The spray pipe in our filter needs its far end closed, so that the water leaves through the drilled holes. The owner takes the closure off now and then, by hand, to flush out dirt.

The pipe is PVC-U, 20 mm outside, sawn square. The edge of the nearest spray hole is 22.5 mm from the pipe's end and must stay clear. Beyond the end there are 25 mm to the crate's wall. Below the pipe's axis there are 30 mm to the sponge.

Water inside reaches 0.05 bar at most, which pushes the closure off with about 1.6 N. A slight weep does no harm, as everything drips into the crate. Fresh water, 5 to 35 °C. One per filter: 30,000 a year.

A soft cap that stretches over the pipe needs no thread, seal or cement. It is moulded in TPE, in a two-plate tool.

The socket is 16 mm deep, so 6.5 mm remains to the nearest hole. It measures 19.4 mm at the mouth and 19.1 mm at the root, and so stretches by 3 to 5% on the 20 mm pipe. Halfway in, a rounded bead narrows it to 18.6 mm and bites harder, against the 1.6 N that pushes outwards. The bead is an undercut, but it is low and the material soft, so the cap strips off the core without a moving part in the tool.

The outside is 25 mm at the mouth, which leaves a wall of almost 3 mm to grip. The closed end is 3 mm thick and stands 3 mm beyond the pipe.

The model, in OpenSCAD:

```openscad
// Spray cap. A bead inside bites on the spray pipe.

$fn = 96;

// the filter's cement socket for 20 mm pipe; the cap's is narrower by CAP_GRIP
SOCKET = 16;
SOCKET_ROOT = 20.1;
SOCKET_MOUTH = 20.4;
FITTING = 25;
EDGE = 0.5;
TAPER = 0.6;
CAP_L = 19;
// the soft spray cap stretches on to its pipe, and pulls off for cleaning
CAP_GRIP = 1;
CAP_BEAD = 0.4;
eps = 0.01;

// The room for a pipe's end: mouth at z = 0, with a lead-in.
module make_socket(tighter = 0, depth = SOCKET) {
    mouth = (SOCKET_MOUTH - tighter) / 2;
    root = (SOCKET_ROOT - tighter) / 2;
    rotate_extrude()
        polygon([
            [0, -eps], [mouth + EDGE, -eps], [mouth + EDGE, 0],
            [mouth, EDGE], [root, depth], [0, depth]
        ]);
}

// Mouth at z = 0. The children are cut out as its socket.
module make_cup(length) {
    fillet = 1.2;
    fillet_z = length - fillet;
    fillet_x = FITTING / 2 - fillet_z * tan(TAPER) - fillet / cos(TAPER);
    difference() {
        rotate_extrude()
            hull() {
                polygon([[0, 0], [FITTING / 2, 0], [0, length]]);
                translate([fillet_x, fillet_z]) circle(r = fillet);
            }
        children();
    }
}

module bead() {
    rotate_extrude()
        translate([(SOCKET_MOUTH - CAP_GRIP) / 2 + CAP_BEAD, SOCKET / 2])
            circle(r = 2 * CAP_BEAD);
}

union() {
    make_cup(CAP_L) make_socket(CAP_GRIP);
    bead();
}
```
